This piece closes the right end of a control console and gives access to its electronics. Datum: the wall's middle at its foot, on the outer face; y rearward, z up, in mm.

The console's skin, 1.21 thick 304, wraps around it. The skin's outer face runs through y/z −165/0, −165/67, −60/172, −110/222 and 163.8/222. Its own flanges reach back to y −145 at the foot and down to z 202 at the rear.

M4 screws come up through the base plate at y ±80, 12 inside the outer face. A rear panel lies against y 163.8, with M4 screws at z 40 and 170, also 12 inside.

Inside, a circuit board lies from y −143 to −53 and a power supply from −51 to 31. Both must be reached from the right with the console in place. A servo drive's bracket blocks the way from y 32 to 114. A separate cover takes M4 screws at −143/40, 38/35, 38/152, −52/161 and −52/14. We build 150 a year.

The wall fills the skin's section from inside, so the skin's edge stays visible and the two are welded along it. I use the skin's own material, 304 at 1.21 mm, laser-cut and folded.

Two 20 mm flanges point inward, one for the base plate and one for the rear panel. Each stops 1 mm short of the skin's flange, so they lie in one plane and don't overlap.

The opening is 165 mm long and 143 mm high, from y −135 to 30. It runs along most of the board and the supply, and ends where the servo drive's bracket would block a hand anyway. Its upper front corner is cut at 45°, parallel to the console's slope, which leaves a strip 20 mm wide along the weld.

A thread in 1.21 mm sheet would have under two turns of M4. Nine holes of 5.4 mm therefore take press-in nuts: two for the base, two for the panel and five for the cover.

The part in build123d (millimetres):

```python
"""Console right side."""

import math
from build123d import *

SHEET = 1.21  # 18 gauge stainless
BEND_R = 1.3
BEND_OUT = BEND_R + SHEET
CLINCH = {4: (5.4, 7.9), 5: (6.4, 8.7)}  # shank, body
DEPTH = 330
FLANGE, FLANGE_HOLE = 20, 12
CONSOLE_H = 222
KNEE_H = 67
SLOPE = 45
VISOR_Y = -110
SIDE_NUT_YS = (-80, 80)
BOARD_WAY = [(-135, 22), (30, 22), (30, 165), (-37, 165), (-135, 67)]  # y, z in the console's right wall: board and supply are reached here
BOARD_COVER_SCREWS = [(-143, 40), (38, 35), (38, 152), (-52, 161), (-52, 14)]
PANEL_SIDE_ZS = (40, 170)
UP = (Align.CENTER, Align.CENTER, Align.MIN)
CUT = Mode.SUBTRACT
TO_MINUS_Y = Rot(90, 0, 0)


def outline(*corners):
    """A face through corners (x, y), or (x, y, radius) where they are rounded."""
    with BuildSketch() as face:
        Polygon(*[corner[:2] for corner in corners], align=None)
        for x, y, radius in (corner for corner in corners if len(corner) == 3):
            fillet(face.vertices().sort_by_distance((x, y, 0))[0], radius)
    return face.sketch


def both_faces(points, thick=SHEET, radius=BEND_R):
    """The corners of both faces of a sheet that lies to the left of points. A point's third value is its own radius."""
    ways = [(Vector(*b[:2]) - Vector(*a[:2])).normalized() for a, b in zip(points, points[1:])]
    near, far = [], []
    for point, before, after in zip(points, ways[:1] + ways, ways + ways[-1:]):
        shift = (before + after) * (thick / (1 + before.dot(after)))
        turn = before.cross(after).Z
        near.append(tuple(point[:2]))
        far.append((point[0] - shift.Y, point[1] + shift.X))
        if abs(turn) > 1e-6:
            own = point[2] if len(point) == 3 else radius + thick * (turn > 0)
            near[-1] += (own,)
            far[-1] += (own - math.copysign(thick, turn),)
    return near, far


def folded(points, thick=SHEET, radius=BEND_R):
    """The section of a sheet that lies to the left of points."""
    near, far = both_faces(points, thick, radius)
    return outline(*near, *far[::-1])


def side_way(corners):
    return outline(*[(*corner, 6) for corner in corners])


CREASE_Y = (VISOR_Y - DEPTH / 2 + (CONSOLE_H - KNEE_H) / math.tan(math.radians(SLOPE))) / 2
CREASE_Z = KNEE_H + (CREASE_Y + DEPTH / 2) * math.tan(math.radians(SLOPE))
CONSOLE_BACK = DEPTH / 2 - SHEET
SKIN = [(CONSOLE_BACK, CONSOLE_H - FLANGE), (CONSOLE_BACK, CONSOLE_H), (VISOR_Y, CONSOLE_H), (CREASE_Y, CREASE_Z),
        (-DEPTH / 2, KNEE_H), (-DEPTH / 2, 0), (FLANGE - DEPTH / 2, 0)]


def console_side():
    """Fills the skin's left end; its outer face lies on x = 0."""
    inside = both_faces(SKIN)[1]
    back, start, top = CONSOLE_BACK - BEND_OUT, FLANGE + 1 - DEPTH / 2, CONSOLE_H - FLANGE - 1
    with BuildPart() as side:
        extrude(Plane.YZ * outline((back, CONSOLE_H - SHEET), *inside[2:5], (SHEET - DEPTH / 2, BEND_OUT), (back, BEND_OUT)), SHEET)
        extrude(Plane.XZ.offset(-start) * folded([(0, FLANGE), (0, 0), (FLANGE, 0)]), 2 * start)
        extrude(Plane.XY.offset(FLANGE) * folded([(FLANGE, CONSOLE_BACK), (0, CONSOLE_BACK), (0, CONSOLE_BACK - FLANGE)]), top - FLANGE)
        with Locations(*[Pos(FLANGE_HOLE, y) for y in SIDE_NUT_YS], *[Pos(FLANGE_HOLE, CONSOLE_BACK, z) * TO_MINUS_Y for z in PANEL_SIDE_ZS]):
            Cylinder(CLINCH[4][0] / 2, SHEET, align=UP, mode=CUT)
    return side.part


with BuildPart() as side:
    mirror(console_side(), Plane.YZ)
    with BuildSketch(Plane.YZ):
        add(side_way(BOARD_WAY))
        with Locations(*BOARD_COVER_SCREWS):
            Circle(CLINCH[4][0] / 2)
    extrude(amount=-SHEET, mode=CUT)

result = side.part
```
